Used air leaves an air shower's booth through the bottom of its side walls. This panel closes the lowest bay of the right wall. Sizes are from the panel's foot and its vertical centre line.

- Its bay is 1300 mm wide. The next panel's foot lies 531 above this one's.
- Eight M5 screws hold it against foam tape 18 wide: at 210 and 630 each side, 10 and 519 up. The tape is squeezed from 3.2 to 2, and pushes back with about 15 kPa.
- A washable filter, 1200 x 130 x 15, slides through it from the booth. The filter's middle is 104 up.
- Two things are welded to its back: the filter's tray, 1202 x 131 inside, with rails 1200 long under and over the filter, and a rib 1212 long, 444 up, that hooks the panel onto the case while its screws are out.
- A grille hangs in front on six studs with 5 mm shanks: at 205 and 615 each side, 201 up, and at 620 each side, 59 up.
- Suction behind it is about 60 Pa.
- It is wiped with 70% alcohol, and shoes knock it.
- 300 a year.

Suction pulls this panel onto its tape with only about 30 N. The squeezed tape pushes it off far harder: 3538 mm round, 18 wide and at 15 kPa, it gives about 955 N. A bare sheet would bow between its screws, but the tray's rails and the rib stiffen this one lengthwise, so the panel itself can be a flat sheet. Where an edge still bows, above all up the sides, it moves by no more than the tape's squeeze of 1.2, and stays on the tape. I use 1.21 mm stainless 304, which bears the alcohol, and laser cut it in one pass with no bends. It measures 1298 x 529 with corners of radius 2, which leaves a narrow seam to its neighbours. The laser leaves sharp edges, and hands meet them at the filter's opening, so the opening and the rim have a break of 0.3 on the booth's side.

The filter's opening is 1203 x 133, or 1.5 of play on every side, so a wet filter goes back without force. Its lower edge lies 37.5 above the foot. The tape ends at 19, so the seal stays whole.

The screw holes are 6.5 for M5, which takes up the error of a welded frame over 1260 mm. The six stud holes are cut to 5, as the studs are pressed in and must sit tight. Cutting them with the opening keeps grille and filter in line.

CAD program (FreeCAD, mm):

```python
"""Right return panel.

The solid lies about the panel's middle, 264.5 above its foot. Heights among the constants are from the floor, 51 below the foot.
"""

import FreeCAD as App
import Part
from FreeCAD import Vector

SKIN = 1.21
EDGE_BREAK = 0.3  # on cut edges that a hand meets
WIDE = {4: 5, 5: 6.5, 6: 7.5, 8: 11, 12: 16}  # clearance holes that meet a welded frame
DEPTH = 1500
BASE_H = 40
POST = 100
BAY_Y = DEPTH / 2 - POST
SEAM = 1
LIP = 40
PANEL_FOOT = BASE_H + 10
LOW_SEAM = 581
PANEL_L = 2 * BAY_Y - SEAM
SCREW_EDGE, SCREW_Y = 11, BAY_Y - LIP / 2
RETURN_BAY = (PANEL_FOOT, LOW_SEAM, 4, 0)
GRILLE_Z = 155
PREFILTER_L = 1200
PREFILTER_H = 130
PREFILTER_PLAY = 1
GRILLE_STUD_D = 5
GRILLE_STUDS = [(k * y, z) for y, z in ((205, 252), (615, 252), (620, 110)) for k in (-1, 1)]


def holes(spots, d, reach=5):
    """Cylinders along x for round holes at the y and z spots, as deep as the reach to each side of x = 0."""
    return [Part.makeCylinder(d / 2, 2 * reach, Vector(-reach, y, z), Vector(1, 0, 0)) for y, z in spots]


def slab(width, height, t, r, at=(0, 0)):
    """A rectangle with round corners about a y and z spot, raised from x = 0."""
    box = Part.makeBox(t, width, height, Vector(0, at[0] - width / 2, at[1] - height / 2))
    corners = [e for e in box.Edges if abs(e.Length - t) < 1e-6]
    return box.makeFillet(r, corners)


def shifted(spots, u, v):
    return [(a + u, b + v) for a, b in spots]


def middle(bay):
    return (bay[0] + bay[1]) / 2


def panel_screws(bay):
    """y and z of the screws round a wall panel."""
    low, high, in_row, between = bay[0] + SCREW_EDGE, bay[1] - SCREW_EDGE, *bay[2:]
    rows = [(2 * SCREW_Y * k / (in_row - 1) - SCREW_Y, z) for z in (low, high) for k in range(in_row)]
    return rows + [(y, low + (high - low) * (k + 1) / (between + 1)) for y in (-SCREW_Y, SCREW_Y) for k in range(between)]


def wall_panel(bay):
    """A flat panel about its middle; the booth's side is x = 0."""
    sheet = slab(PANEL_L - SEAM, bay[1] - bay[0] - 2 * SEAM, SKIN, 2)
    return sheet.cut(holes(shifted(panel_screws(bay), 0, -middle(bay)), WIDE[5]))


panel = wall_panel(RETURN_BAY)
panel = panel.cut(slab(PREFILTER_L + 3 * PREFILTER_PLAY, PREFILTER_H + 3 * PREFILTER_PLAY, SKIN, 2, (0, GRILLE_Z - middle(RETURN_BAY))))
panel = panel.cut(holes(shifted(GRILLE_STUDS, 0, -middle(RETURN_BAY)), GRILLE_STUD_D))

# The rim and the filter's opening are broken on the booth's side; the wires round the screw and stud holes are far shorter
front = next(face for face in panel.Faces if abs(face.CenterOfMass.x) < 1e-6)
panel = panel.makeChamfer(EDGE_BREAK, [edge for wire in front.Wires if wire.Length > PREFILTER_L for edge in wire.Edges])

result = panel
Part.show(result)
```
